Six microphones sit on a round board of 47 mm diameter and 6 g, under the plastic lid of a robot's head. They listen upward through 1 mm ports in the board, evenly spaced on a 38 mm circle, and the lid has a 2 mm hole over each. Something must hold the board to the lid's flat underside and keep sound from leaking from one port to the next or in from the loudspeakers below. The robot shakes on tiled floors, and 3,000 are built a year.

Holding and sealing can be one part: a ring of 1 mm closed-cell foam with adhesive on both faces. Open cells would let sound through. The board weighs 0.06 N and the ring has about 1,000 mm² of adhesive, so no screws are needed, and the soft layer takes up small unevenness in the lid.

The outside matches the board at 47 mm. The inside is 29 mm, which makes a band 9 mm wide, centred on the ports. Each port has its own 3 mm hole. That leaves 3 mm of foam to either edge and 16 mm to the next hole, so each microphone hears only through its own opening.

The holes are larger than those in lid and board, so a ring stuck on half a millimetre out of place still covers none of them. It is a flat outline with round holes, which a steel-rule die cuts in one stroke.

The model, in build123d:

```python
"""Microphone gasket. Foam with adhesive on both faces: it holds the board under the lid, and seals each port to its own hole"""

import math
from build123d import *

MIC_RING = 38
MIC_BAND = 9
MIC_TAPE = 1
MIC_PORTS = (2, 3, 1)


def round_about(d, count, start=0):
    return [(d / 2 * math.cos(a), d / 2 * math.sin(a)) for k in range(count) for a in [math.radians(start + 360 * k / count)]]


MICS = round_about(MIC_RING, 6, 30)

with BuildPart() as gasket:
    with BuildSketch():
        Circle((MIC_RING + MIC_BAND) / 2)
        Circle((MIC_RING - MIC_BAND) / 2, mode=Mode.SUBTRACT)
        with Locations(*MICS):
            Circle(MIC_PORTS[1] / 2, mode=Mode.SUBTRACT)
    extrude(amount=MIC_TAPE)

result = gasket.part
```
